A 13.5 kg drone battery drops in from above and must not jump out. It needs one hold-down on each side, worked by a gloved thumb; 800 a year.

Datum: an M4 pivot, upright, on the flat top of a plastic guide. The battery's side is 15 mm away in minus x. It has a slot 8 mm deep and 5 mm high, beginning 0.5 mm below the guide's top and running from y = -8 to 21. At y = -8 the slot ends at a block of the battery, which also overhangs the guide there and blocks everything beyond. The head of a guide screw, 7.6 mm across and 2.2 mm high, stands on the guide's top at x = 38, y = -1.

For insertion the hold-down must swing wholly clear of the battery's side. A spring washer on the pivot provides friction. Design for 3 g upward, 200 N on each side. The place is open to spray and to the washing hose.

The slot asks for a flat nose that swings in, so a turn catch cut by laser from 4 mm 6061 is enough; it is then drilled and anodised. In the 5 mm slot it has half a millimetre above and below.

The nose reaches 21 mm from the pivot and so stands 6 mm deep in the slot. Its straight edge lies 8 mm off the pivot and comes to rest against the battery's block, which gives the closed position without a separate stop.

The grip points the other way from the block, 42 mm long and 12 wide, long enough for a gloved thumb. A turn of 67 degrees takes the nose clear of the battery; at 76.5 degrees the grip stops on the guide screw's head, with the nose 2.7 mm clear.

Upward load bends the nose out of its plane. 200 N acts 18 mm from the pivot; beside the washer the lever is 12 mm and the section 14 x 4 mm, so the stress is about 64 MPa.

The part in build123d (millimetres):

```python
"""Battery catch. A turn catch: its nose swings into a slot of the battery and stops on the battery's block; open, its grip stops on a screw's head."""

from build123d import *

CLEAR = {3: 3.4, 4: 4.5, 5: 5.5, 6: 6.6, 8: 9}
BATTERY_LEDGE = 19
CATCH_AT = (-38, 27)
CATCH_T = 4
CATCH_NOSE = 21
CATCH_GRIP = 42


def drilled(d, depth, point=False):
    """The room of a hole from z = 0 down, with the drill's point if it is blind."""
    hole = Solid.make_cylinder(d / 2, depth, Plane((0, 0, -depth)))
    return hole.fuse(Solid.make_cone(d / 2, 0, 0.3 * d, Plane((0, 0, -depth), z_dir=(0, 0, -1)))) if point else hole


def outline(points):
    """A face through points (x, y); a third value rounds that corner."""
    with BuildSketch() as sketch:
        turn = sum(a[0] * b[1] - b[0] * a[1] for a, b in zip(points, [*points[1:], points[0]]))
        Polygon(*[p[:2] for p in (points if turn > 0 else points[::-1])], align=None)
        for x, y, r in (p for p in points if len(p) > 2):
            fillet(sketch.vertices().sort_by_distance((x, y, 0))[0], r)
    return sketch.sketch


def prism(face, plane, start, end, taper=0):
    """The face, laid on the plane, from start to end along the plane's normal."""
    with BuildPart() as part:
        extrude(plane.offset(start) * face, abs(end - start), dir=plane.z_dir * (end - start), taper=taper)
    return part.part


edge = BATTERY_LEDGE - CATCH_AT[1]
with BuildPart() as catch:
    add(prism(outline([(-CATCH_NOSE, edge, 2), (-9, edge), (-4, -7), (6, -7, 7), (6, CATCH_GRIP, 3), (-6, CATCH_GRIP, 3), (-6, 7, 4), (-CATCH_NOSE, 4, 4)]), Plane.XY,
              0, CATCH_T))
    with Locations((0, 0, CATCH_T)):
        add(drilled(CLEAR[4], CATCH_T), mode=Mode.SUBTRACT)

result = catch.part
```
